One upright frame joins the front of a benchtop chiller and leads all dusty air into its condenser; its back lies at depth 28, and positions are (x, height) in mm from the front's middle at the bench. It meets the base at (±55, 38), a deck at (±55, 342), side panels at (±109; 40, 180 and 320), a bezel at (±70; 379.5 and 465), the grille's catches at (±101.5; 58.5 and 359.5), and at (-93 and 85; 82 and 295) a condenser whose core spans x -84 to 76, height 50 to 325. That condenser, 5 kg with fan and centred 80 behind, hangs from it in 3 g knocks; a 9.5 sight tube passes at (85; 398 and 437), 32° askew, a 35 grommet at (-76.5, 413), a 6.35 lamp at (96, 420.5), an M4 earth stud for the cover's lead is pressed in at (30, 420), cable tie mounts snap into 4.8 holes at (-65 and 70, 362), the grille pulls with up to 80 N, and 1,500 are needed yearly. The frame fits between the sides of bezel and grille, 238.6 apart, and stays below the cabinet's top at 476; the grille's lower edge stops on it at heights 23.8 to 25.

Every neighbour can meet this frame on its flat front or back, so it is a flat plate without a bend. All its holes are punched in one clamping on a turret press, which keeps the parts of the cabinet true to each other.

The hanging condenser decides the thickness. In a knock it pulls at its upper two fixings with 5 x 9.81 x 3 x 80 / 213 = 55 N, and only narrow strips of 35 and 43 mm stand beside the air opening. Galvanised sheet of 1.9 mm is about four times as stiff there as 1.2 mm.

The opening is 160 x 275 mm, the size of the core, so air can't slip past the fins. The sight tube crosses at a slant and takes up 12.4 mm of width; its 16 mm holes leave 1.8 mm on each side.

The catches and the bezel's lower edge are screwed on from the front, where nobody can hold a nut behind. Six pressed-in M4 nuts serve them.

The part in build123d (millimetres):

```python
"""Front frame."""

import math
from build123d import *

X, Y, Z = Vector(1, 0, 0), Vector(0, 1, 0), Vector(0, 0, 1)
SIDES, HANDS = (-1, 1), {-1: "Left", 1: "Right"}
T, PLATE = 1.21, 1.9  # 18 and 14 gauge steel; each bends with an inside radius of its thickness
DEPTH = 582
TOP = 476
FOOT_H = 25
FRONT = 28  # depth of bezel and grille; the back of the front frame
BEZEL_Z = 388.5
SEAM = 0.6
BOTTOM, FLOOR = FOOT_H - T, FOOT_H + PLATE
FRAME_Y, REAR_Y = FRONT - PLATE, DEPTH - T  # outer faces of front frame and rear panel
INNER = 118.8  # half width of the chassis
DECK = 332  # top of the deck
CLEAR, CLINCH = 5, {4: (5.4, 7.9), 5: (6.4, 8.7)}  # clearance hole for M4; shank and body of self-clinching nuts
MESH_Z = 209
STUD_X, STUD_PITCH = 111.5, 150.5
LAMP_D, LAMPS = 6.35, [(s * 61, 100) for s in SIDES]
LEVEL_AT = (96, 420.5)
PANEL_BOARD_AT = (-44.5, 431)
PANEL_PLUG = (-32, -18)
CLIP_T = 0.46
CLIP_REACH = 10
TUBE_PITCH = 22
ROWS = 4
LEVELS = 12
ROW_PITCH = TUBE_PITCH * math.cos(math.radians(30))
FIN_T = 0.15
FIN_PITCH = 2
FINS = 81
COIL_W, COIL_H = (FINS - 1) * FIN_PITCH + FIN_T, (LEVELS + 0.5) * TUBE_PITCH
COIL_MID, COIL_Y, COIL_Z, SHROUD_Y, SHROUD_HALF = -4, 32, 50, 134, 96
TUBES = [(COIL_Y + (row + 0.5) * ROW_PITCH, COIL_Z + COIL_H - (level + 1 - row % 2 / 2) * TUBE_PITCH)
         for level in range(LEVELS) for row in range(ROWS)[::1 if level % 2 else -1]]  # as the refrigerant meets them
LINE_X = 104
SOCKET = 8
LINK = 30
TEE = 16
VALVE = 32
DRIER = 45
EVAP_PORTS = (42, 172)
FOAM = 6
LIQUID_Z = TUBES[-1][1]
HOT_GAS_Z = 170
EVAP_AT = Vector(-6, 484, LIQUID_Z + EVAP_PORTS[1] / 2)
POST_X = EVAP_AT.X - FOAM
GAP = LINK - 2 * SOCKET
MIX_Y = 400
HOT_VALVE_Y = 300
FEED_VALVE_Y = MIX_Y - TEE - GAP - VALVE
DRIER_Y = FEED_VALVE_Y - VALVE - GAP - DRIER
VALVE_LUG = 16
PIPE_CLIP_H, PIPE_CLIP_T, PIPE_CLIP_REACH = 5.2, 2.4, 12  # it holds the warm side of the expansion valve
BRACKET_X, BRACKET_Y = LINE_X - PIPE_CLIP_H, (284, 312)
JACKET = 12
TANK = (184, 212, 108)
TANK_AT = Vector(4, 169, DECK + JACKET)
STRAP_X = [TANK_AT.X + s * 62 for s in SIDES]
STRAP_Y = TANK[1] / 2 + JACKET + 12
SIGHT_OD = 9.5
SIGHT_HOLES = [(85, 398), (85, 437)]
WALL_Y = 311
TIE_HOLE = 4.8
TRUNK_X = -98  # the mains wires run under the deck on the left, the signals on the right
PLUG_BUSH = (35, 28, 42)
FRAME_BUSH = tuple(Vector(PANEL_BOARD_AT) + PANEL_PLUG)[:2]


def at(point, way, across=None):
    """A place at point whose z axis points along way."""
    return Plane(origin=point, x_dir=across, z_dir=way).location


def lifted(seats, z):
    return [seat * Pos(0, 0, z) for seat in seats]


def behind(seats, grip):
    """The places of nuts that lie grip under the screws' heads."""
    return [seat * Rot(X=180) for seat in lifted(seats, -grip)]


BASE_FRONT = [at((s * 55, FRAME_Y, 38), -Y) for s in SIDES]
BASE_REAR = [at((x, REAR_Y, 38), Y) for x in (-20, 55)]
DECK_FRONT = [at((s * 55, FRAME_Y, DECK + 10), -Y) for s in SIDES]
DECK_REAR = [at((s * 55, REAR_Y, DECK + 10), Y) for s in SIDES]
DECK_POST = [at((POST_X + 16, EVAP_AT.Y + s * 18, DECK), Z) for s in SIDES]
POST_FOOT = [at((POST_X + 16, EVAP_AT.Y + s * 18, FOOT_H), -Z) for s in SIDES]
COIL_FRONT = {s: [at((COIL_MID + s * (SHROUD_HALF - 7), FRAME_Y, z), -Y) for z in (82, 295)] for s in SIDES}
COIL_REAR = {s: [at((COIL_MID + s * (SHROUD_HALF - 7), SHROUD_Y + T, z), Y) for z in (82, 295)] for s in SIDES}
BRACKET_FOOT = [at((BRACKET_X - 12, sum(BRACKET_Y) / 2 + s * 7, FOOT_H), -Z) for s in SIDES]
VALVE_SEAT = at((BRACKET_X + T, HOT_VALVE_Y, HOT_GAS_Z - VALVE_LUG), X)
PIPE_CLIP_SEAT = at((BRACKET_X + PIPE_CLIP_T, DRIER_Y + DRIER + GAP / 2, LIQUID_Z - PIPE_CLIP_REACH), X, Z)
WALL_SEATS = [at((s * 70, WALL_Y + 9, DECK + T), Z) for s in SIDES]
STRAP_SEATS = [at((x, TANK_AT.Y + s * STRAP_Y, DECK + T), Z) for x in STRAP_X for s in SIDES]
BEZEL_LOW = [at((s * 70, FRAME_Y - T, BEZEL_Z - 9), -Y) for s in SIDES]
BEZEL_HIGH = [at((s * 70, FRONT, TOP - 11), Y) for s in SIDES]  # the cover hooks over these heads
SIDE_FRONT = {s: [at((s * 109, FRAME_Y, z), -Y) for z in (40, 180, 320)] for s in SIDES}
SIDE_REAR = {s: [at((s * 109, DEPTH, z), Y) for z in (40, 210, 430)] for s in SIDES}
COVER_REAR = [at((s * 70, DEPTH, TOP - 12), Y) for s in SIDES]
CLIP_SEATS = [at((s * (STUD_X - CLIP_REACH), FRAME_Y - CLIP_T, MESH_Z + k * STUD_PITCH), -Y, -s * X) for s in SIDES for k in SIDES]
NUTS = {"Base": behind(BASE_FRONT, 2 * PLATE) + behind(BASE_REAR, T + PLATE),
        "Front frame": behind(BEZEL_LOW, T + PLATE) + behind(CLIP_SEATS, CLIP_T + PLATE),
        "Rear panel": behind(SIDE_REAR[-1] + SIDE_REAR[1] + COVER_REAR, 2 * T),
        "Deck": behind(DECK_FRONT, PLATE + T) + behind(DECK_REAR + STRAP_SEATS + WALL_SEATS, 2 * T),
        "Post": behind(POST_FOOT, 2 * PLATE) + behind(DECK_POST, T + PLATE),
        "Valve bracket": behind(BRACKET_FOOT, 2 * PLATE) + behind([VALVE_SEAT], T + PLATE) + behind([PIPE_CLIP_SEAT], PIPE_CLIP_T + PLATE),
        "Bezel": behind(BEZEL_HIGH, PLATE + T),
        **{f"{side} panel": behind(SIDE_FRONT[s], PLATE + T) for s, side in HANDS.items()},
        **{f"{side} end plate": behind(COIL_FRONT[s], PLATE + T) + behind(COIL_REAR[s], 2 * T) for s, side in HANDS.items()}}
FRAME_EARTH = at((30, FRONT, 420), Y, -Z)
TIES = {"Base": {"drier": at((82, 255, FLOOR), Z, Y), "right lamp": at((82, 170, FLOOR), Z, Y), "left lamp": at((-25, 150, FLOOR), Z, X)},
        "Front frame": {"frame left": at((-65, FRONT, 362), Y, X), "frame right": at((70, FRONT, 362), Y, X)},
        "Post": {"post": at((POST_X - PLATE, 500, 288), -X, Z)},
        "Valve bracket": {"bracket": at((BRACKET_X - PLATE, 298, 120), -X, Z)},
        "Shroud": {"shroud left": at((-65, SHROUD_Y + T, 305), Y, X), "shroud right": at((55, SHROUD_Y + T, 305), Y, X)},
        "Splash wall": {"wall": at((-85, WALL_Y + T / 2, 388), Y, Z)},
        "Deck": {"terminals": at((-44, 492, DECK), Z, X), "supply": at((20, 526, DECK), Z, X), "12 V rear": at((108, 490, DECK), Z, Y),
                 "12 V front": at((60, 402, DECK), Z, X), "plugs": at((36, 350, DECK), Z, X),
                 "trunk rear": at((TRUNK_X, 420, DECK - T), -Z, Y), "trunk middle": at((TRUNK_X, 336, DECK - T), -Z, Y)}}
LAMP_SEATS = [at((x, y, FOOT_H), -Z) for x, y in LAMPS] + [at((LEVEL_AT[0], FRAME_Y, LEVEL_AT[1]), -Y)]


def slab(x, y, z, mode=Mode.ADD):
    """A block between two values on each axis."""
    with Locations((sum(x) / 2, sum(y) / 2, sum(z) / 2)):
        Box(abs(x[1] - x[0]), abs(y[1] - y[0]), abs(z[1] - z[0]), mode=mode)


def pierce(seats, d=CLEAR, reach=5):
    with Locations(*seats):
        Cylinder(d / 2, 2 * reach, mode=Mode.SUBTRACT)


def nut_holes(sheet):
    pierce(NUTS[sheet], CLINCH[4][0])


def tie_holes(sheet):
    pierce(TIES[sheet].values(), TIE_HOLE)


with BuildPart() as frame:
    slab((-INNER, INNER), (FRAME_Y, FRONT), (BOTTOM, TOP - T - SEAM))
    slab((COIL_MID - COIL_W / 2, COIL_MID + COIL_W / 2), (FRAME_Y, FRONT), (COIL_Z, COIL_Z + COIL_H), Mode.SUBTRACT)
    pierce(BASE_FRONT + DECK_FRONT + BEZEL_HIGH + [seat for s in SIDES for seat in COIL_FRONT[s] + SIDE_FRONT[s]])
    nut_holes("Front frame")
    pierce(LAMP_SEATS[2:], LAMP_D)
    pierce([at((x, FRONT, z), Y) for x, z in SIGHT_HOLES], SIGHT_OD + 6.5)
    pierce([at((FRAME_BUSH[0], FRONT, FRAME_BUSH[1]), Y)], PLUG_BUSH[0])
    pierce([FRAME_EARTH], 4)
    tie_holes("Front frame")

result = frame.part
```
